The rotor of our drone motor needs an outer ring that holds its magnets and closes their magnetic circuit. Heights are from the arm's top face.

There are 28 magnets, each 5.6 mm wide, 2 mm thick and 1.25 g, standing from 10 to 25 mm with their backs on a 63 mm circle. The rotor's aluminium cap has a spigot of 63.03 mm, from 23.5 mm up to a shoulder at 27 mm. Up to 25 mm the spigot is slotted, and the ribs between the slots space the magnets. The ring is fixed on this spigot. Balancing putty goes inside the ring under the magnets, from 7 to 9 mm. Motor leads pass below, up to 4.4 mm high. There is room outside to 70 mm across.

The rotor turns at 6,250 rpm and gives 2.4 N m at its peak. Mass at this radius slows the throttle response, so keep it down. The weather is dry, but the outside shows. 1,200 a year.

The ring has to carry flux, so it is mild steel, turned from tube and painted outside. Turning gives a true bore for magnets that run close to the stator.

The bore is 63 mm and the outside 66 mm. Half of each magnet's flux turns back through the 1.5 mm wall. At about 1 T over 2.8 mm that makes 1.9 T, close to what mild steel carries. A thinner wall would leak flux, and a thicker one would mostly add mass at the rim.

The magnets sit inside, so at full speed each presses outward on the ring with about 16 N and doesn't pull on its glue.

The ring runs from 6 to 27 mm. It covers the magnets at both ends, leaves room for the putty below them, seats on the cap's shoulder with a light press, and clears the leads by 1.6 mm. The press only centres the ring: aluminium shrinks more than steel, and 30 degrees of cooling takes about 0.02 of the 0.03 mm. Retaining compound on the spigot holds the ring against the torque. The edges have 0.3 mm chamfers.

The model, in CadQuery:

```python
"""Flux ring."""

import cadquery as cq

BELL_D = 66
BELL_LOW = 6
RING_TOP = 27
STATOR_D = 58
MAGNET_T = 2
AIR_GAP = 0.5
MAGNET_R = STATOR_D / 2 + AIR_GAP
RING_BORE = 2 * (MAGNET_R + MAGNET_T)
LEAD_IN = 0.3

result = (
    cq.Workplane("XY")
    .workplane(offset=BELL_LOW)
    .circle(BELL_D / 2)
    .circle(RING_BORE / 2)
    .extrude(RING_TOP - BELL_LOW)
    .edges("%CIRCLE")
    .chamfer(LEAD_IN)
)
```
